This seal wipes the rail at each end of a guide block. x from the rail's middle, y from the bed.

- Rail: 23 wide, 22 high, waist 15; 45 degree flanks; four ball grooves of 2.48 radius near (±11.5, 14.2 and 21.8). It slides through at up to 2 m/s.
- Backing: a steel plate 0.5 thick, 44.6 wide, y 6.4 to 34.1, flush with the cap behind. Its opening stands 2 mm off the rail.
- Cap face behind: 46.6 wide, y 5.5 to 35.
- Screw heads of 5 mm at (±19.8, 18) and a grease fitting of 8 mm at (0, 30) must clamp on bare steel. The fitting is a nipple at one end of the block and a plug at the other. The nipple's 8 mm hexagon begins 0.9 above the plate.
- Bottom seals butt against the back at x 10.4 to 16.5, y 5.9 to 6.7.
- Up to 8 mm of depth.
- Chips, coolant mist, grease; low drag.

Nitrile rubber stands grease and coolant. It is vulcanised onto the plate, which stiffens it and holds its size as it cures.

The seal is 2.6 mm thick. Its lip follows the rail section from y 5.5 up, grooves included, and overlaps it by 0.3; the foot's upright sides below that are not wiped. The lip is 0.8 thick at the tip and raked outward, so it scrapes chips ahead of it. A recess in front and relief behind let it bend, which keeps drag low. It ends 0.2 below the front face.

The relief stops at y 7. Below that, solid heels close the corners where the bottom seals butt.

Round seats, 5.2 mm for the screws and 8.4 mm for the fitting, go down to bare plate. A notch 10.6 wide, open at the top, clears the hexagon; its floor is 1.3 up, so the rubber still fills over the plate. Two small pips stand 0.4 proud of the front.

The model, in build123d:

```python
"""End seal."""

from math import cos, radians, sin
from build123d import *

RAIL_W, RAIL_H, WAIST_W, WAIST_R, FOOT_H, HEAD_LAND = 23, 22, 15, 1.5, 5.5, 2
HEAD_Y, ROW_X, ROW_RISE, CONTACT_ANGLE = 18, 11.4, 3.7, 45
BALL, GROOVE_R = 4.763, 2.48
SCREW_HEAD = 5
SEAL_SCREW_X = 19.8
PLAY = 0.1
CAP_BOTTOM = 5.5
CAP_TOP = 35
PORT_Y = 30
SEAL_W, SEAL_T, SEAL_CHAMFER, NOTCH_W, LIP_W = 46.4, 2.6, 1.6, 10.6, 2
NOTCH_FLOOR = 1.3  # thick enough for the rubber to fill over the plate
PIP, PIP_H, PIP_X, PIP_Y = 3, 0.4, 15.5, 22.5
LIP_GRIP, LIP_FREE, LIP_ROOT, LIP_TIP = 0.3, 0.9, 1.4, 0.5  # the lip's two faces, measured from the rail
LIP_T, LIP_H, HEEL_Y = 0.8, 2.4, 7
PLATE_T = 0.5
PLATE_INSET = 0.9
PLATE_R = 0.5
PLUG_HEAD = 8
SIDES = (1, -1)
ABOVE = (Align.CENTER, Align.CENTER, Align.MIN)
SEAL_SCREWS = [(s * SEAL_SCREW_X, HEAD_Y) for s in SIDES]


def both_halves(half):
    """The corners of a section that is symmetric about x = 0, from those on its right, going up."""
    return half + [(-x, y) for x, y in reversed(half)]


def groove_centres(way):
    """Each arc touches its balls on the contact line: way is 1 for the rail, -1 for the body."""
    off = way * (GROOVE_R - BALL / 2)
    x, rise = ROW_X + off * cos(radians(CONTACT_ANGLE)), ROW_RISE + off * sin(radians(CONTACT_ANGLE))
    return [(s * x, HEAD_Y + up * rise) for s in SIDES for up in SIDES]


def rail_outline(grow=0, stock=0):
    """The rail without its grooves: grown all round, or with stock on its foot, sides and top."""
    side, waist, foot = RAIL_W / 2 + stock, WAIST_W / 2, FOOT_H - stock
    low, high, top = HEAD_Y - HEAD_LAND / 2 + stock, HEAD_Y + HEAD_LAND / 2 - stock, RAIL_H + stock
    with BuildSketch() as outline:
        Polygon(both_halves([(side, -stock), (side, foot), (waist, foot + side - waist), (waist, low - side + waist),
                             (side, low), (side, high), (side - top + high, top)]), align=None)
        if grow:
            offset(amount=grow, kind=Kind.INTERSECTION)
    return outline.sketch


def rail_section(grow=0, stock=0):
    with BuildSketch() as section:
        add(rail_outline(grow, stock))
        fillet(section.vertices().group_by(lambda v: abs(v.X))[0], WAIST_R - grow)
        with Locations(groove_centres(1)):
            Circle(GROOVE_R - grow - stock, mode=Mode.SUBTRACT)
    return section.sketch


def end_outline(width, corner, inset=0):
    """The outside of a cap, a seal or its plate."""
    with BuildSketch() as outline:
        with Locations((0, (CAP_TOP + CAP_BOTTOM) / 2)):
            Rectangle(width - 2 * inset, CAP_TOP - CAP_BOTTOM - 2 * inset)
        chamfer(outline.vertices(), corner)
    return outline.sketch


def plate_outline(radius=PLATE_R):
    with BuildSketch() as outline:
        add(end_outline(SEAL_W, SEAL_CHAMFER, PLATE_INSET))
        add(rail_outline(LIP_W), mode=Mode.SUBTRACT)
        if radius:
            fillet(outline.vertices(), radius)
    return outline.sketch


def lip_face(z, root, tip):
    """A funnel round the rail, from the lip's root at z to its tip."""
    with BuildPart() as funnel:
        for height, grow in ((z, root), (LIP_H, tip)):
            with BuildSketch(Plane.XY.offset(height)):
                add(rail_section(grow))
        loft(ruled=True)
    return funnel.part


def lip_relief():
    """Room behind the lip, so that it bends on the rail. A heel on each flank shuts it from below."""
    with BuildPart() as relief:
        add(lip_face(0, LIP_FREE, -LIP_GRIP))
        with BuildSketch():
            Rectangle(SEAL_W, 2 * HEEL_Y)
            add(rail_section(), mode=Mode.SUBTRACT)
        extrude(amount=LIP_H, mode=Mode.SUBTRACT)
    return relief.part


with BuildPart() as recess:
    extrude(Pos(Z=LIP_T) * rail_outline(LIP_W), SEAL_T)
    add(lip_face(LIP_T, LIP_ROOT, LIP_TIP), mode=Mode.SUBTRACT)
with BuildPart() as seal:
    extrude(end_outline(SEAL_W, SEAL_CHAMFER), SEAL_T)
    # The lip is raked outward in a recess all round the rail, and ends in a scraping edge
    add([recess.part, lip_relief()], mode=Mode.SUBTRACT)
    with BuildSketch(Plane.XY.offset(NOTCH_FLOOR)):  # notch for the nipple or the plug
        SlotCenterPoint((0, CAP_TOP), (0, PORT_Y), NOTCH_W)
    extrude(amount=SEAL_T, mode=Mode.SUBTRACT)
    with Locations([(s * PIP_X, PIP_Y, SEAL_T) for s in SIDES]):
        Cylinder(PIP / 2, PIP_H, align=ABOVE)
    with BuildSketch(Plane.XY.offset(PLATE_T)):  # screws, nipple and plug bear on the plate
        with Locations(SEAL_SCREWS):
            Circle(SCREW_HEAD / 2 + PLAY)
        with Locations((0, PORT_Y)):
            Circle(PLUG_HEAD / 2 + 2 * PLAY)
    extrude(amount=SEAL_T, mode=Mode.SUBTRACT)
    extrude(plate_outline(), PLATE_T, mode=Mode.SUBTRACT)

result = seal.part
```
